A gear train runs along the outside of a camera fork's arm and needs a watertight lid. Take the arm's flat as zero height and the camera's tilt axis as the origin; x runs aft along the arm, z across it.

The gears, as centre and tip radius in mm: (0, 0) 17.6; (28.5, −4.0) 12.8; (52.3, −7.3) 12.8; (71.3, −10.0) 8. The tallest piece, the pinion, stands 10.5 high. M2.5 threads in the arm lie at x −27, 26 and 79, z ±28. The flat runs from a step at x −34 to the arm's end at x 87, and reaches z ±35.

Ahead of the step the arm is 14 high, flat to z ±21, then bevelled at 45°, with the corner between them rounded to a 7 mm radius. The lid should carry that shape on, so that rags slide off.

The camera is filled with air to 0.7 bar and works in sewage. The lid comes off for service. Fifty a year.

The lid must hold pressure over a long, narrow opening and come off again, so it is screwed down on an O-ring. At 50 a year I mill it from 6061, tumble it and anodise it.

The room inside is 11.5 mm deep, 1 mm more than the pinion needs. It reaches z ±21, which clears the lowest gear tip at −20.1. The outside repeats the arm's 14 mm height and its bevels, so the roof is 2.5 mm thick, but only 1.65 mm at the room's long edges, where the rounded corner above cuts in. At 0.7 bar that edge sees 0.5 × 0.07 × 42² / 1.65² = 23 MPa, still far below the yield of 6061-T6, about 270 MPa.

The groove for 1.5 mm cord lies in the lid, close round the room, with all six screws outside it. The pressure pushes with about 380 N, or 63 N a screw. The heads sit in 5 mm counterbores on 2.5 mm of metal, below the bevels, where nothing can catch. The rear edge has a 3 mm bevel, and a raised pad 1.5 mm high lies over the tilt axis.

The model, in build123d:

```python
"""Gear cover. Here x is the height, with the arm's flat at x = 40; y runs aft, with the tilt axis at y = 62; z runs across the arm."""

import math
from build123d import *

SIDES = (-1, 1)  # either side of the tilt axis, in z
CLEAR = {2: 2.4, 2.5: 2.9, 3: 3.4, 4: 4.5, 5: 5.5, 6: 6.6}
GROOVE = {1: (1.5, 0.75), 1.5: (2.2, 1.1), 2: (2.7, 1.5)}  # O-ring cord: groove width, depth
COVER_Y = 28
FORK_BACK_Y = 149
ARM_SPLIT = 40
ARM_OUT = 54
ARM_FLAT = 21
ARM_BLEND = 7
COVER_SCREWS, COVER_SEAT = [(y, s * 28) for y in (35, 88, 141) for s in SIDES], 42.5
COVER_PAD = (33, 68, -14, 14, 4)
INDICATOR_Y = 140
COVER_ROOM, COVER_ROOM_X = (33, 144.5, -21, 21, 5.5), 51.5
X, Y, Z = Vector(1, 0, 0), Vector(0, 1, 0), Vector(0, 0, 1)


def across(axis, at):
    """The sketch plane across an axis; its coordinates are the other two, in the order x, y, z."""
    return Plane(axis * at, x_dir=Y if axis == X else X, z_dir=-Y if axis == Y else axis)


def on(axis, at, points):
    return [across(axis, at).from_local_coords(p) for p in points]


def facing(at, out, x=None):
    """A place whose z points along out."""
    x = x or (Y if abs(out.X) > 0.9 else X)
    return Plane(Vector(at), x_dir=x - out * x.dot(out), z_dir=out).location


def rect(u0, u1, v0, v1, r=0):
    with BuildSketch() as sketch:
        with Locations(((u0 + u1) / 2, (v0 + v1) / 2)):
            RectangleRounded(abs(u1 - u0), abs(v1 - v0), r) if r else Rectangle(abs(u1 - u0), abs(v1 - v0))
    return sketch.sketch


def outline(corners):
    """A polygon from (u, v) or (u, v, radius)."""
    if sum(a[0] * b[1] - a[1] * b[0] for a, b in zip(corners, corners[1:] + corners[:1])) < 0:
        corners = corners[::-1]
    with BuildSketch() as sketch:
        Polygon(*[c[:2] for c in corners], align=None)
        for u, v, r in (c for c in corners if len(c) == 3):
            fillet(sketch.vertices().sort_by_distance((u, v, 0))[0], r)
    return sketch.sketch


def grown(shape, by):
    with BuildSketch() as sketch:
        add(shape)
        offset(amount=by)
    return sketch.sketch


def band(path, width):
    outer, inner = grown(path, width / 2), grown(path, -width / 2)
    with BuildSketch() as sketch:
        add(outer)
        add(inner, mode=Mode.SUBTRACT)
    return sketch.sketch


def pad(sketch, axis, start, end, mode=Mode.ADD, place=Location()):
    extrude(place * (across(axis, start) * sketch), amount=(start - end) if axis == Y else (end - start), mode=mode)


def pocket(sketch, axis, start, end, place=Location()):
    pad(sketch, axis, start, end, Mode.SUBTRACT, place)


def seal_groove(path, cord, axis, face, into):
    pocket(band(path, GROOVE[cord][0]), axis, face, face + into * GROOVE[cord][1])


def drill(points, way, d, depth, point=False):
    top = (Align.CENTER, Align.CENTER, Align.MIN)
    with Locations(*[facing(p, way) for p in points]):
        Cylinder(d / 2, depth, align=top, mode=Mode.SUBTRACT)
        if point:
            with Locations((0, 0, depth)):
                Cone(d / 2, 0, d / 2 * math.tan(math.radians(20)), align=top, mode=Mode.SUBTRACT)


COVER_SEAL = grown(rect(*COVER_ROOM), 2.2)
indicator = False

edge = ARM_FLAT + ARM_OUT - ARM_SPLIT - 1
section = [(ARM_SPLIT, edge), (ARM_SPLIT + 1, edge), (ARM_OUT, ARM_FLAT, ARM_BLEND)]
with BuildPart() as cover:
    pad(outline(section + [(x, -z, *r) for x, z, *r in section[::-1]]), Y, COVER_Y + 0.2, FORK_BACK_Y)
    pocket(outline([(ARM_OUT, FORK_BACK_Y - 3), (ARM_OUT, FORK_BACK_Y), (ARM_OUT - 3, FORK_BACK_Y)]), Z, -edge, edge)
    pad(rect(*COVER_PAD), X, ARM_OUT, ARM_OUT + 1.5)
    chamfer(cover.faces().sort_by(Axis.X)[-1].edges(), 1)
    drill(on(X, ARM_SPLIT, COVER_SCREWS), X, CLEAR[2.5], 3)
    drill(on(X, COVER_SEAT, COVER_SCREWS), X, 5, 10)
    pocket(rect(*COVER_ROOM), X, ARM_SPLIT, COVER_ROOM_X)
    seal_groove(COVER_SEAL, 1.5, X, ARM_SPLIT, 1)
    if indicator:
        drill([(ARM_OUT, INDICATOR_Y, 0)], -X, 6.1, 3)

result = cover.part
```
